- Seats the floating rear bearing of a servo motor in an aluminium casting, and must keep the seat true when hot.
- Datum: the rear face of the casting's hub, positive forward.
- Casting: A356, hub 68 outside, bore 58 H6 from 0 to 19, with a recess of 62.4 down to 2. A plate is screwed over the datum face; its spigot, 51.98 across, enters the bearing's seat by 1.6.
- Bearing: 52 x 15, from 4 to 19. Its outer ring must slide as the shaft grows, pushed by a 100 N wave washer.
- Radial load 0.53 kN rated, 1.6 kN at peak.
- About 110 °C in service.
- 3,000 a year.

Steel grows with the bearing, so the bearing's sliding fit loosens only as the casting's grip on the sleeve eases. I turn the sleeve from C45 tube, with a wall of about 3 mm.

The outside is 58.08 js6. Against 58 H6 that leaves 0.051 to 0.090 mm of interference. Aluminium outgrows steel by about 10 millionths per degree, which takes 0.052 mm by 110 °C. So the loosest pair is just about free there. For that case I add a collar, 62 across and 2 thick: it lies in the recess with 0.2 of play round it, and the screwed plate traps it.

Pressing closes the bore by roughly 0.02 to 0.03. A bore turned to 52.05 H6 beforehand would allow for that, but only when cold. By 110 °C the loosest pair has let go and its bore would be back at 52.050 to 52.069, which leaves 0.05 to 0.08 of play round a ring of 51.987 to 52. A plain aluminium bore of 52 H6 would have as much. So I draw the bore at 51.8, ± 0.05, and have it finished to 52 H6 once the sleeve is in the casting, while that is still empty and located on its front spigot. The outer ring then has 0 to 0.03 of play to slide when cold. By 110 °C the bore opens by about 0.02, so the hot play is about 0.02 to 0.05. The plate's aluminium spigot has 0.02 to 0.04 of play in this bore when cold; when hot it can be 0.01 too big, which does no harm over a length of 1.6. The length is 18.8, 0.2 short of the casting's bore, so the front end can't stand out. A 0.5 chamfer at the rear of the bore, of which the finishing leaves 0.4, leads the bearing in.

The model, in CadQuery:

```python
"""Bearing sleeve."""

import cadquery as cq

LEAD_IN = 0.5
BOX_AT = -156
FLOOR_AT = -174
BOX_HUB_END = -37
REAR_BEARING = (25, 52, 15)  # 6205
SLEEVE_D, SLEEVE_FIT, SLEEVE_STOCK, SLEEVE_COLLAR_D, SLEEVE_COLLAR_T = 58, 0.08, 0.2, 62, 2  # the stock comes out of the bore in the casting, to 52 H6
SEAT_AT = BOX_AT + BOX_HUB_END
SLEEVE_L = FLOOR_AT - SEAT_AT - 0.2

INNER_EDGE = cq.selectors.RadiusNthSelector(0)

sleeve = (
    cq.Workplane("XY")
    .circle(SLEEVE_COLLAR_D / 2)
    .extrude(SLEEVE_COLLAR_T)
    .faces(">Z")
    .workplane()
    .circle((SLEEVE_D + SLEEVE_FIT) / 2)
    .extrude(SLEEVE_L - SLEEVE_COLLAR_T)
    .faces(">Z")
    .edges()
    .chamfer(LEAD_IN)
    .faces(">Z")
    .workplane()
    .hole(REAR_BEARING[1] - SLEEVE_STOCK)
)
sleeve = sleeve.faces(">Z").edges(INNER_EDGE).chamfer(0.3)
sleeve = sleeve.faces("<Z").edges(INNER_EDGE).chamfer(LEAD_IN)

result = sleeve
```
